A foam safety bumper runs across the front of our patrol robot, and this rail carries it. One per robot, 200 a year.

Datum: x from the centreline, y ahead of the wheel axle, z above the road. The frame's floor has its underside at z 56, with M6 threads at x ±100, y 29 and 57. The bumper's flat back stands at y 120, from z 40 to 100, with M5 threads at x ±85 and ±245, z 80. Its ends wrap back at x ±276. Its 4 mm lead leaves at x 204, z 80.

Two stays come up behind the rail and share M5 screws into the bumper at x ±166 and ±186, z 68.

The tyres are 200 in diameter and run from x ±220 to ±270; keep 5 clear. Somebody will stand on the end of it: 700 N down at x 272. It gets wet and gritty.

The rail joins a level floor to an upright bumper back, so one fold does the job: 3 mm 5052-H32, laser-cut and bent into an angle 544 mm wide.

The upright stands from z 53 to 96, behind the foam. The floor leg reaches back under the frame as two tongues to the four M6 screws; the sheet between them is cut away. Ahead of the tyres the leg is trimmed to 22 deep, which leaves 7 mm to the tread.

With a 700 N foot at x 272, the stays hold the rail out to x 186. The weakest section beyond them is at the 12 mm hole for the bumper's lead, at x 204: 700 × 68 / 970 = 49 MPa, about a quarter of this alloy's yield. Most of that strength comes from the upright's height: without the flange at its foot the section would still have 760 mm³ and see 63 MPa, a third of yield. The flange stiffens the end.

The part in OpenSCAD (millimetres):

```openscad
/*
Bumper rail. It lies under the frame's floor and rises ahead of the tyres.

The wheel axle is at y = 215 here, so take 215 off each y to measure from the axle; x and z are from the centreline and the road.
*/

$fn = 96;
eps = 0.01;

SIDES = [-1, 1];
CLEAR_5 = 5.5;  // clearance holes, ISO 273 medium
CLEAR_6 = 6.6;

TRAY_Z = 56;
BUMPER_BOLTS = [for (i = SIDES, j = SIDES) [i * 100, 258 + j * 14]];
BUMPER_X = 272;
BUMPER_Y = 335;
BUMPER_Z = 80;
BUMPER_T = 3;
EDGE_TOP = 100;
BUMPER_STUDS = [for (x = [-245, -85, 85, 245]) [x, BUMPER_Z]];
BUMPER_LEAD_X = 204;
STAY_SCREWS = [for (s = SIDES, x = [166, 186]) [s * x, 68]];

function arc(c, r, from, to, n = 24) =
    [for (i = [0:n]) let (a = from + (to - from) * i / n) c + r * [cos(a), sin(a)]];

// The section of folded sheet; the inside radius is one thickness.
module folded(start, y, z, top, t) {
    c = [y - 2 * t, z + 2 * t];
    polygon(concat(
        [[start, z]],
        arc(c, 2 * t, -90, 0),
        [[y, top], [y - t, top]],
        arc(c, t, 0, -90),
        [[start, z + t]]
    ));
}

module rounded(r) {
    offset(r = r) offset(delta = -r) children();
}

// Cuts a sketch through the floor of the rail.
module cut_floor() {
    translate([0, 0, TRAY_Z - BUMPER_T - eps])
        linear_extrude(BUMPER_T + 2 * eps) children();
}

// Holes through the upright face, at [x, z].
module face_holes(places, d) {
    for (p = places)
        translate([p[0], BUMPER_Y + eps, p[1]])
            rotate([90, 0, 0])
                cylinder(d = d, h = BUMPER_T + 2 * eps);
}

difference() {
    rotate([90, 0, 90])
        linear_extrude(2 * BUMPER_X, center = true)
            folded(233, BUMPER_Y, TRAY_Z - BUMPER_T, EDGE_TOP - 4, BUMPER_T);

    cut_floor() {
        for (s = SIDES)
            rounded(8)
                polygon([[s * 114, 220], [s * 114, 270], [s * 210, 313], [s * 290, 313], [s * 290, 220]]);
        translate([0, 233])
            rounded(12) square([170, 104], center = true);
        for (p = BUMPER_BOLTS)
            translate(p) circle(d = CLEAR_6);
    }

    face_holes(concat(BUMPER_STUDS, STAY_SCREWS), CLEAR_5);
    face_holes([[BUMPER_LEAD_X, BUMPER_Z]], 12);
}
```
